Screw cap for the tank of a spraying drone, opened by gloved hands at every refill. Only 400 a year.

The tank's neck has a 76 mm mouth and an outside thread of 6 mm pitch: 109.6 mm over the crests, 104.2 at the root, flanks at 15°, starting 8.5 mm below the rim. The neck is moulded and can be 1% off in diameter. A foam ring, 106 x 78 x 5 mm, seals on the rim; it should be squeezed by 1.5 mm and stay in the cap when that is off. A push-in vent valve needs an 8 mm hole in a 3 mm wall.

Two turns should free it, with about 3 N m by hand. The contents are pesticides and liquid fertiliser, which slosh against it in flight.

Polypropylene stands the chemicals and moulds well. An unscrewing core for the thread would be dear at 400 a year, so the skirt is moulded plain and the thread is cut on a lathe. It runs out into a relief, and a chamfer at the mouth leads the neck in. The thread is cut in three turns and ends in the relief, 11 mm under the cap's top face. A fourth turn would overrun the relief: its last half would cut into the foam ring's seat, at its end through the seat's full 3 mm of height.

The thread leaves 0.7 mm between crests and roots on each side; 1% of the neck's radius is 0.54 mm, so the largest neck still turns.

Skirt and grip are separate walls. The skirt keeps at least 1.2 mm behind the thread and its chamfer, and a 3 mm outer rim takes the hand. The rim is 126 mm across and 26 mm high, with twelve ribs for wet gloves; 3 N m is about 48 N at its edge.

The top is 3 mm thick and has the 8 mm vent hole. Under it a 105 mm seat pinches the 106 mm foam ring, so the ring stays in the cap.

The part in CadQuery (millimetres):

```python
"""Filler cap. The thread is cut on the lathe; its third turn ends in the relief, short of the foam ring's seat"""

import math
import cadquery as cq


def tan(degrees):
    return math.tan(math.radians(degrees))


DRAFT = 1
CAP_D = 126
CAP_H = 26
CAP_WALL = 3
CAP_GRIPS = 12
NECK_D = 104
NECK_PITCH, THREAD_R, THREAD_CREST, THREAD_ROOT, THREAD_FLANK, THREAD_PLAY = 6, 53.8, 1, 1.7, 15, 0.5  # crest and root from the pitch line, with room for 1% on the neck
THREAD_TOP, RELIEF_TOP, THREAD_LEAD = -15, -6, 2.8  # under the cap's face; the chamfer leads the neck in and blunts the first turn
GASKET_D = NECK_D + 2
VENT_HOLE = 8


def revolved(outline):
    """Turns an outline of (radius, z) about Z."""
    return cq.Workplane("XZ").polyline(outline).close().revolve(360, (0, 0), (0, 1))


THREAD_TIP = NECK_PITCH / 2 + THREAD_PLAY - 2 * THREAD_ROOT * tan(THREAD_FLANK)


def thread_groove():
    """One turn of the filler's thread, outward from the pitch line."""
    depth = 2 * THREAD_ROOT
    half = [(THREAD_ROOT, THREAD_TIP / 2), (THREAD_ROOT - depth, THREAD_TIP / 2 + depth * tan(THREAD_FLANK))]
    outline = [(THREAD_R + r, z) for r, z in [*half, *((r, -z) for r, z in half[::-1])]]
    helix = cq.Wire.makeHelix(NECK_PITCH, NECK_PITCH, THREAD_R)
    return cq.Workplane("XZ").polyline(outline).close().sweep(helix, isFrenet=True)


def cap_moulding():
    """A skirt inside a gripped rim."""
    outer = CAP_D / 2
    grip = cq.Solid.makeCone(2.5, 1.8, CAP_H - 2 * CAP_WALL - 1)
    grips = (
        cq.Workplane("XY", origin=(0, 0, -CAP_H))
        .polarArray(outer - 0.5, 180 / CAP_GRIPS, 360, CAP_GRIPS)
        .eachpoint(lambda place: grip.moved(place), useLocalCoordinates=True)
    )
    return (
        revolved([(0, -CAP_H), (outer, -CAP_H), (outer - CAP_H * tan(DRAFT), 0), (0, 0)])
        .faces(">Z").edges().fillet(2 * CAP_WALL)
        .union(grips)
        .cut(cap_room())
        .faces(">Z").workplane(origin=(0, 0, 0)).hole(VENT_HOLE)
    )


def cap_room():
    outer, seat, skirt, lean = CAP_D / 2 - CAP_WALL, (GASKET_D - 1) / 2, THREAD_R + CAP_WALL, (CAP_H - CAP_WALL) * tan(DRAFT)
    return revolved([
        (0, -CAP_WALL),
        (seat, -CAP_WALL),
        (seat + lean * 0.6, -CAP_H),
        (skirt, -CAP_H),
        (skirt + lean, -CAP_WALL),
        (outer - lean - 1.5, -CAP_WALL),
        (outer - lean, -CAP_WALL - 1.5),
        (outer, -CAP_H - 1),
        (0, -CAP_H - 1),
    ])


CAP_MOUTH = [(THREAD_R - THREAD_CREST + THREAD_LEAD, -CAP_H), (THREAD_R - THREAD_CREST, THREAD_LEAD - CAP_H)]

cap = cap_moulding().cut(revolved([
    (0, -CAP_H),
    *CAP_MOUTH,
    (THREAD_R - THREAD_CREST, THREAD_TOP),
    (THREAD_R + THREAD_ROOT + 0.1, THREAD_TOP),
    (THREAD_R + THREAD_ROOT + 0.1, RELIEF_TOP),
    (0, RELIEF_TOP),
]))

groove = thread_groove()
for n in range(3):  # a fourth turn would cut into the foam ring's seat
    cap = cap.cut(groove.translate((0, 0, -CAP_H - NECK_PITCH / 2 + n * NECK_PITCH)))

result = cap
```
